The lid of a parts washer turns through 75 degrees on a straight 3 mm steel wire, 600 mm long. Two of this part share the wire, one fixed to the tub's turned-down lip and one to the lid's flat border. Both mounting faces lie 2.65 mm from the wire's axis. The lip is flat from 6.9 to 16.6 mm away from it, the border from 3.65 to 16.1 mm. The lid weighs 4.2 kg, and folding its stay loads the hinge with up to 250 N. Splashed detergent and paint both reach the joint. That makes 40,000 a year.

One shape can serve both sides if its knuckles sit off centre. Ten knuckles at 60 mm pitch are shifted by a quarter pitch, so a second leaf turned end for end fills the gaps of the first. One progressive die notches and curls them all from 1 mm DC01.

Each knuckle is 29.2 mm wide, which leaves 0.8 mm between neighbours for paint. The bore is 3.3 mm on the 3 mm wire. A curl of 295 degrees leaves an opening of about 0.5 mm between its end and the leaf, too narrow for the wire to escape. Even if one knuckle took the whole 250 N, bending in its curl would be about 110 MPa.

The flat part ends 16 mm from the axis, within both mounting faces. It is spot welded there and powder coated with the knuckles plugged.

The model, in build123d:

```python
"""Hinge leaf. The wire lies along x; turned end for end, the same leaf meshes with its mate."""

from build123d import *

SHEET = 1
UP, DOWN = ((Align.CENTER, Align.CENTER, z) for z in (Align.MIN, Align.MAX))
HINGE_L, LEAF_W = 600, 16
KNUCKLES = 10
KNUCKLE_PLAY = 0.8
KNUCKLE_BORE = 3.3
CURL = 295
KNUCKLE_R = KNUCKLE_BORE / 2 + SHEET
LEAF_ROOT = KNUCKLE_R + 1

pitch = HINGE_L / KNUCKLES
with BuildPart() as leaf:
    with BuildSketch(Plane.XZ) as fingers:
        with Locations((pitch / 4, SHEET / 2 - KNUCKLE_R)), GridLocations(pitch, 0, KNUCKLES, 1):
            Rectangle(pitch / 2 - KNUCKLE_PLAY, SHEET)
    revolve(axis=Axis.X, revolution_arc=CURL)
    extrude(fingers.sketch, LEAF_ROOT)
    with Locations((0, -(LEAF_W + LEAF_ROOT) / 2, -KNUCKLE_R)):
        Box(HINGE_L - KNUCKLE_PLAY, LEAF_W - LEAF_ROOT, SHEET, align=UP)

result = leaf.part
```
